- One of a pair that stops a trolley's axle pin from creeping out of its wall.
- Datum: the pin's axis at the wall's outer face.
- The pin is 79.95 mm in diameter. A groove 11.2 mm wide runs round it, starting 0.6 mm behind that face, with its floor 31.5 mm from the axis.
- The two keepers sit left and right of the pin. The pin must come out again for service.
- The wall has M12 threads 52 mm to each side of the axis and 48 mm above and below it. It ends 88 mm below the axis.
- Load: friction can drag the pin lengthwise with 45 kN, half of it on each keeper.
- Outdoors. 40 a year.

A flat plate that slides sideways into the groove holds the pin in both directions and comes out after two bolts. Nothing has to be hammered or bent.

It is 10 mm thick, so it enters the 11.2 mm groove with 0.6 mm on each side. Its straight inner edge stands 32 mm from the axis, 0.5 mm off the groove's floor, and overlaps the pin by 8 mm. That gives 260 mm² of contact: 22.5 kN / 260 = 87 MPa.

The plate measures 37 × 135 mm, with two 13.5 mm holes. Pushed outward, it bends about the line of the bolts: 22.5 kN × 17 mm over a net width of 108 mm gives about 212 MPa. It also bends between the bolts, which stand 96 mm apart: half the load, 11.25 kN, × 39 mm over the plate's width of 37 mm gives about 710 MPa, twice the 355 MPa at which S355 yields. So the keeper is made of S960QL, which yields at 960 MPa, 1.35 times that stress.

It is a rectangle with two holes, so laser cutting and tumbling finish it, and either keeper fits either side.

The part in CadQuery (millimetres):

```python
"""Keeper. From the pin's axis."""

import cadquery as cq

CLEAR = {4: 4.5, 5: 5.5, 6: 6.6, 8: 9, 10: 11, 12: 13.5, 16: 17.5}  # ISO 273, medium
KEEPER_Y = 32
KEEPER = (37, 135, 10)  # of S960QL: S355 would yield between the bolts
KEEPER_BOLTS = (52, 48)

w, h, t = KEEPER
keeper = (
    cq.Workplane("XY")
    .center(KEEPER_Y + w / 2, 0)
    .rect(w, h)
    .extrude(t)
    .cut(
        cq.Workplane("XY")
        .pushPoints([(KEEPER_BOLTS[0], side * KEEPER_BOLTS[1]) for side in (-1, 1)])
        .circle(CLEAR[12] / 2)
        .extrude(t)
    )
)

result = keeper
```
